- Insulates one side of a wound stator tooth in a 200 V motor; 2.4 million a year.
- Datum: motor axis, x along the tooth, y across it.
- Tooth: flank at y = 2.1; shoe face at x = 15.9, ending at y = 3.2; yoke face at x = 24.2; inside corners R0.7; stack 42 mm long.
- Plastic end insulators carry on the flank for 2.5 mm beyond each end of the stack.
- The next tooth's insulation meets this one at the plane 15° from the tooth's middle.
- The coil is wound tightly over it and holds it in place.
- Once the core is closed and in its frame, epoxy resin is poured in and fills the rest of the slots.
- No straight path may lead from wire to steel, not even at the stack's ends.
- Every 0.1 mm of thickness is lost to copper.

Thin film costs the least slot room, so this is 0.2 mm polyester, cut on a steel-rule die and creased hot into a channel. A moulded wall would have to be several times thicker.

The web covers the flank, and the two legs cover shoe and yoke. Each leg ends just short of the 15° plane, so that liners of neighbouring teeth don't collide when the core is closed. That leaves an opening 0.3 mm wide between them, at the shoes and at the yoke. Through it a wire still has a straight path to bare steel: to the side of the next tooth's shoe, and to a strip of yoke 0.2 mm wide on each side of the joint. The film alone misses the need there, so the resin must fill both openings without voids. The shoe's leg reaches y = 4.1, 0.9 mm past the shoe's edge, which hides that edge from the wire.

The liner is 46 mm long. It stands 2 mm beyond each end of the stack and laps over the end insulators there, so the joint between plastic and steel is covered. The outside of each crease follows the R0.7 corner, and the film lies flat against the steel.

The model, in build123d:

```python
"""Slot liner."""

import functools
import math
from build123d import *

TEETH = 12
STACK = 42
TOOTH_WIDE = 4.2
SHOE_X = 15.9
YOKE_X = 24.2
SLOT_ROUND = 0.7
FILM, LINER_LAP = 0.2, 2  # the liner stands so far beyond each end of the stack
COIL_X = (SHOE_X + FILM, YOKE_X - FILM)
LINER_LEGS = [x * math.tan(math.pi / TEETH) - 0.15 for x in (SHOE_X, COIL_X[1])]


@functools.cache
def make_slot_liner():
    """A channel of creased film along the tooth's +y flank, which laps over both end caps; z = 0 is the middle of the stack."""
    long, wide = YOKE_X - SHOE_X, 8
    with BuildPart() as liner:
        with BuildSketch():
            with Locations(((SHOE_X + YOKE_X) / 2, (TOOTH_WIDE + wide) / 2)):
                RectangleRounded(long, wide, SLOT_ROUND)
                RectangleRounded(long - 2 * FILM, wide - 2 * FILM, SLOT_ROUND - FILM, mode=Mode.SUBTRACT)
            with Locations(*zip(COIL_X, LINER_LEGS)):
                Rectangle(long, wide, align=(Align.CENTER, Align.MIN), mode=Mode.SUBTRACT)
        extrude(amount=STACK / 2 + LINER_LAP, both=True)
    return liner.part


result = make_slot_liner()
```
